Design the part that holds one end of a rocker's pivot pin under a pallet robot's chassis. Two face each other across the rocker. All sizes are from the pin's axis.

- Pin: 30 mm, fitted from outside after the chassis is welded. A keeper plate on two M6 screws, 18 to each side and 28 up, locks it.
- Rocker: 87 mm wide at the pivot, raised into place from below. The pair's inner faces are 88 apart.
- Chassis: cross plates 6 mm thick with inner faces at ±133, each notched 10.5 wide between 42 and 62 up. A top frame lies 202 up, with slots of 21 x 10.5 at ±118.
- A swivelling wheel sweeps to within 130 of the axis, below pin height.
- Load: 4.3 kN upwards.
- The welded chassis can be drilled and reamed, but not milled.
- Needed: 800 a year.

The load pushes the plate up into the chassis, so it should bear on steel before it relies on welds. Ears 20 mm high sit in the cross plates' notches. Two legs 30 mm wide butt against the top frame, and their tabs locate in its slots.

The plate is 10 mm S355, laser-cut. The pin presses on it with 4,300 / (30 x 10) = 14 MPa. Taken as a beam across 266 mm, with 78 mm of depth less the hole, it bends at about 33 MPa. Inner corners are rounded to 24 mm.

Welding would pull a finished bore out of line. The pin hole is therefore cut small, and each pair is reamed together after welding, which the shop can do on the chassis.

The foot narrows towards the bottom, to 76 mm each side at pin height, and clears the swivelling wheel. With only 0.5 mm beside the rocker, a 3 mm bevel on the inner lower edge leads it in.

The part in FreeCAD (millimetres):

```python
"""Hanger, drawn flat about the pin's axis: +Y is up, and +Z faces the rocker.

Its ears sit in the cross plates' notches and its tabs in the top frame; the bevel at its foot leads the rocker in.
The pin hole is drawn as reamed; the laser cuts it smaller.
"""

import FreeCAD as App
import Part
from FreeCAD import Vector

SIDES = (-1, 1)  # left, right
DECK_Z = 320
DECK_T = 10
PLATE = 6
FRAME_T = 8
FRAME_Z = DECK_Z - DECK_T - FRAME_T
BULKHEAD_X, OUTER_RIB_X = 128, 400
WHEEL_D = 200
AXLE_Z = WHEEL_D / 2
PIVOT_D = 30
HANGER_T = 10
HANGER_HALF = (OUTER_RIB_X - BULKHEAD_X - PLATE) / 2
HANGER_DROP, HANGER_LEG, HANGER_TAB, HANGER_LEAD = 34, 30, 20, 3
KEEPER_SCREWS = [(-18, 28), (18, 28)]
CASTER_H = 130
PAD_T = 12
RIB_Z = CASTER_H + PAD_T


def disc(d, z0, z1, spots=((0, 0),)):
    return [Part.makeCylinder(d / 2, z1 - z0, Vector(x, y, z0)) for x, y in spots]


def holes(d, spots=((0, 0),)):
    return disc(d, -HANGER_T, HANGER_T, spots)


def outline(points):
    return Part.Face(Part.makePolygon([*points, points[0]]))


half, leg, ear, top = HANGER_HALF, HANGER_HALF - HANGER_LEG, RIB_Z - AXLE_Z, FRAME_Z - AXLE_Z
side = [(30, -HANGER_DROP), (half, ear), (half + PLATE, ear), (half + PLATE, ear + HANGER_TAB), (half, ear + HANGER_TAB), (half, top), (leg, top), (leg, 62), (45, 44)]

profile = outline([Vector(x, y, -HANGER_T / 2) for x, y in side + [(-x, z) for x, z in side[::-1]]])
p = profile.extrude(Vector(0, 0, HANGER_T))

# The upright edges have their centres at mid-thickness
corners = [e for e in p.Edges
           if abs(e.CenterOfMass.z) < 0.01 and abs(e.CenterOfMass.x) < leg + 1 and e.CenterOfMass.y < top - 1]
p = p.makeFillet(24, corners)

tabs = [Part.makeBox(HANGER_TAB, 2 * PLATE, HANGER_T,
                     Vector(k * (leg + HANGER_LEG / 2) - HANGER_TAB / 2, top - PLATE, -HANGER_T / 2))
        for k in SIDES]
p = p.multiFuse(tabs).removeSplitter()

lead = outline([Vector(-half, -HANGER_DROP + y, HANGER_T / 2 + z)
                for y, z in [(HANGER_LEAD, 0), (0, HANGER_LEAD), (-HANGER_LEAD, 0), (0, -HANGER_LEAD)]])
p = p.cut(lead.extrude(Vector(2 * half, 0, 0)))

for hole in holes(PIVOT_D) + holes(6, KEEPER_SCREWS):
    p = p.cut(hole)

result = p.removeSplitter()
Part.show(result)
```
